A small cap keeps the turning grip on a food processor's crank. Heights are from the table, on the grip's axis.

It stands in a socket on top of the crank's shank: 7.3 mm round with two flats 6.3 mm apart, floor at 215, top at 216.5. A groove 2.4 mm wide and 0.8 deep crosses that floor parallel to the flats. From below, an ST2.9 x 9.5 tapping screw comes up through the floor's centre and stands 7.5 mm proud of it.

The grip has a 9.4 mm bore that opens at 222.1 into a recess 13.3 mm wide; its top is at 224.5. It must stay free to turn, with a few tenths of float. Users pull the crank off by the grip with about 20 N. The cap shows on top and gets wet. Annual need: 100,000.

The cap has to clamp hard on the crank yet leave the grip loose, so its height is set by a stem that stands on the socket's floor. The stem is 7.5 mm long, which puts the head's underside at 222.5 mm, 0.4 mm above the recess. The head is 13 mm across and overlaps the grip's bore by 1.8 mm all round, ample for 20 N. Its top is slightly domed.

I mould it in ABS, which takes a tapping screw well. The pilot hole is 2.3 mm, 0.8 of the screw's diameter, and 8.5 mm deep, so the screw's tip doesn't bottom.

The gate goes on the end of the stem, away from the visible top and from the edge that the grip runs against. Two flats, 6 mm apart, let the stem in only two ways round, and in both the gate's stub lies in the groove.

The model, in CadQuery:

```python
"""Knob cap."""

from math import radians, tan
import cadquery as cq

DRAFT = 0.6
KNOB_TOP = 224.5
CAP_D = 13
SHANK_D = 10
CAP_Z = 215
CAP_SEAT_Z = 222.5
CAP_STEM_D = 7
CAP_AF = 6
SCREW_L = 9.5
PILOT_D = 2.3


def lean(height, angle=DRAFT):
    return height * tan(radians(angle))


def peg(d, root, tip, draft=DRAFT):
    """A round boss or hole of diameter d at the height root, drafted toward the height tip."""
    height = abs(tip - root)
    direction = cq.Vector(0, 0, 1 if tip > root else -1)
    return cq.Workplane(
        obj=cq.Solid.makeCone(d / 2, d / 2 - lean(height, draft), height, cq.Vector(0, 0, root), direction)
    )


def cap_stem():
    """The cap's stem has two flats, so that its gate lies over the pocket whichever way it goes in."""
    grow = lean(CAP_SEAT_Z - CAP_Z)
    flats = (
        cq.Workplane("YZ")
        .polyline([
            (-CAP_AF / 2, CAP_Z),
            (CAP_AF / 2, CAP_Z),
            (CAP_AF / 2 + grow, CAP_SEAT_Z),
            (-CAP_AF / 2 - grow, CAP_SEAT_Z),
        ])
        .close()
        .extrude(SHANK_D / 2, both=True)
    )
    return peg(CAP_STEM_D + 2 * grow, CAP_SEAT_Z, CAP_Z).intersect(flats)


def make_knob_cap():
    r = CAP_D / 2
    rim = (r - 0.05, KNOB_TOP + 0.2)
    crown = (r / 2, KNOB_TOP + 0.7)
    profile = (
        cq.Sketch()
        .polygon([(0, CAP_SEAT_Z), (r, CAP_SEAT_Z), rim, crown, (0, KNOB_TOP + 0.7), (0, CAP_SEAT_Z)])
        .vertices(cq.selectors.NearestToPointSelector((*rim, 0)))
        .fillet(0.4)
        .reset()
        .vertices(cq.selectors.NearestToPointSelector((*crown, 0)))
        .fillet(15)
        .reset()
    )
    return (
        cq.Workplane("XZ")
        .placeSketch(profile)
        .revolve(360, (0, 0, 0), (0, 1, 0))
        .union(cap_stem())
        .cut(peg(PILOT_D, CAP_Z, CAP_Z + SCREW_L - 1))
    )


result = make_knob_cap()
```
